We need the plate that ties together a 140 g camera quadcopter. Datum: centre of its top face, y to the nose.

- Motors hang below at x ±47, y ±36. Each has four M2 threads, 2.2 mm deep with windings behind, on a 9 mm circle. The first lies 19.5° from straight outboard, toward y 0. The 2 mm shaft end turns flush with the motor's face; screws are 3.5 mm long.
- Hull and boards: four M2 screws on a 25.5 mm square.
- Guard: 2.8 mm pegs at x ±22.4, y ±8.5. Hooks 7 mm wide rise at x ±18.6 to ±19.9 and catch outward by 0.6 mm.
- Battery strap, 10 x 1 mm, passes down at x ±16.3.
- Flight board below: its sockets rise to 1.1 mm under the datum, within x ±9, from y ±14.7 to ±19.

Each motor pushes up 0.7 N; a hard landing puts 3.5 N on it. Dry use, 60 a year, no carbon laminate.

Thin, stiff and flat points to sheet, so I rout it from 1.5 mm 7075-T6 in one set-up, then tumble and anodise it. At that thickness the motor screws get 2.0 mm of thread and stop 0.2 mm short of the threads' inner end, clear of the windings.

The arms are 6.6 mm wide at the root. A landing gives 3.5 N x 23 mm / 2.5 mm³ = 32 MPa, far below yield; about 50 N at a motor would leave an arm bent.

Each pad has lobes that leave about 1 mm round its screw holes. A 4.3 mm bore keeps the plate off the turning shaft end. One slot a side, 3.7 mm wide, serves both strap and hook, and the hook catches on its outer edge. The peg holes are 3 mm, which leaves 0.1 mm all round.

Notches at front and rear, 18.4 mm wide, run in to y ±10 and clear the sockets, which would otherwise hit the plate. The middle is cut out by 24 x 10 mm.

CAD program (FreeCAD, mm):

```python
"""Frame plate of 7075-T6 aluminium; CARBON in the names below means this plate, not its material."""

import math
import FreeCAD as App
import Part
from FreeCAD import Vector

ROTOR_X, ROTOR_Y = 47, 36
STACK = 25.5  # whoop board pattern, 25.5 x 25.5, M2
M2_CLEAR = 2.4
CARBON_T = 1.5
RAIL_X, RAIL_Y = 29.4, 20.4  # corner between side rail and arm
ARM_ROOT = (13.5, 17.4)  # where the arm's outer edge meets the centre plate
PAD_CIRCLE, PAD_TURN = 9, -19.5  # motor face: 4 x M2 on a 9 mm circle
PAD_HOLE, PAD_BORE = 2.2, 4.3
LOBE_R, LOBE_APEX, VALLEY, VALLEY_R = 2.2, 10.6, 4.2, 2
PAD_NECK_IN = [(-3.4, -7.0, 8), (-0.2, -6.1, LOBE_R)]  # from the motor's axis: x, y, radius
PAD_NECK_OUT = [(-5.8, 3.6, LOBE_R), (-8.0, -1.0, 8)]
STRAP_SLOT_X, STRAP_SLOT_Y, STRAP_SLOT_R = 16.3, 11.3, 2.4
STRAP_SLOT_W = 3.7  # the guard's hooks catch on its outer edge
PEG_AT, PEG_HOLE = (22.4, 8.5), 3  # four holes that set the guard's rings to the motors
CARBON_WINDOW = (24, 10)
CARBON_NOTCH = (9.2, 10)  # half width and depth line of the notches over the board's sockets
INSIDE_R = 1.2
STACK_POINTS = [(sx * STACK / 2, sy * STACK / 2) for sy in (1, -1) for sx in (-1, 1)]
CORNERS = [(-1, 1), (1, 1), (1, -1), (-1, -1)]  # front left, front right, rear right, rear left
PEG_POINTS = [(sx * PEG_AT[0], sy * PEG_AT[1]) for sx, sy in CORNERS]


def polar(radius, angle, centre=(0, 0)):
    return centre[0] + radius * math.cos(math.radians(angle)), centre[1] + radius * math.sin(math.radians(angle))


def pad_holes(sx, sy):
    return [(sx * x, sy * y) for x, y in (polar(PAD_CIRCLE / 2, PAD_TURN + 90 * k, (ROTOR_X, ROTOR_Y)) for k in range(4))]


def outline(corners):
    """A face through corners (x, y, radius)."""
    points = [Vector(x, y, 0) for x, y, radius in corners]
    arcs = []
    for i, (x, y, radius) in enumerate(corners):
        corner = points[i]
        back = (points[i - 1] - corner).normalize()
        ahead = (points[(i + 1) % len(points)] - corner).normalize()
        half_angle = back.getAngle(ahead) / 2
        setback = radius / math.tan(half_angle)
        inward = (back + ahead).normalize()
        middle = corner + inward * (radius / math.sin(half_angle) - radius)
        arcs.append((corner + back * setback, middle, corner + ahead * setback))
    edges = []
    for i, (start, middle, end) in enumerate(arcs):
        edges.append(Part.Arc(start, middle, end).toShape())
        edges.append(Part.LineSegment(end, arcs[(i + 1) % len(arcs)][0]).toShape())
    return Part.Face(Part.Wire(edges))


def both_sides(half):
    return [*half, *((-x, y, r) for x, y, r in reversed(half))]


def carbon_outline():
    """The frame's plan without its drilled holes."""
    centre = (ROTOR_X, ROTOR_Y)
    near = lambda corners: [(ROTOR_X + x, ROTOR_Y + y, r) for x, y, r in corners]
    lobes = [(*polar(LOBE_APEX, PAD_TURN + 45 * k, centre), LOBE_R) if k % 2 == 0 else (*polar(VALLEY, PAD_TURN + 45 * k, centre), VALLEY_R) for k in range(-1, 4)]
    arm = [(RAIL_X, RAIL_Y, 2), *near(PAD_NECK_IN), *lobes, *near(PAD_NECK_OUT), (*ARM_ROOT, 2), (CARBON_NOTCH[0], ARM_ROOT[1], 1), (*CARBON_NOTCH, 2)]
    slot = [(STRAP_SLOT_X, STRAP_SLOT_Y, STRAP_SLOT_R), (STRAP_SLOT_X + STRAP_SLOT_W, STRAP_SLOT_Y, INSIDE_R)]
    plan = outline(both_sides([*((x, -y, r) for x, y, r in reversed(arm)), *arm]))
    window = outline([(sx * CARBON_WINDOW[0] / 2, sy * CARBON_WINDOW[1] / 2, 2) for sx, sy in CORNERS])
    strap_slot = outline([*slot, *((x, -y, r) for x, y, r in reversed(slot))])
    other_slot = strap_slot.rotated(Vector(0, 0, 0), Vector(0, 0, 1), 180)
    return plan.cut([window, strap_slot, other_slot]).Faces[0]


CARBON_HOLES = {PAD_HOLE: [p for sx, sy in CORNERS for p in pad_holes(sx, sy)], M2_CLEAR: STACK_POINTS, PEG_HOLE: PEG_POINTS, PAD_BORE: [(sx * ROTOR_X, sy * ROTOR_Y) for sx, sy in CORNERS]}

frame = carbon_outline().extrude(Vector(0, 0, -CARBON_T))
holes = [
    Part.makeCylinder(diameter / 2, CARBON_T, Vector(x, y, -CARBON_T))
    for diameter, points in CARBON_HOLES.items()
    for x, y in points
]

result = frame.cut(holes)
Part.show(result)
```
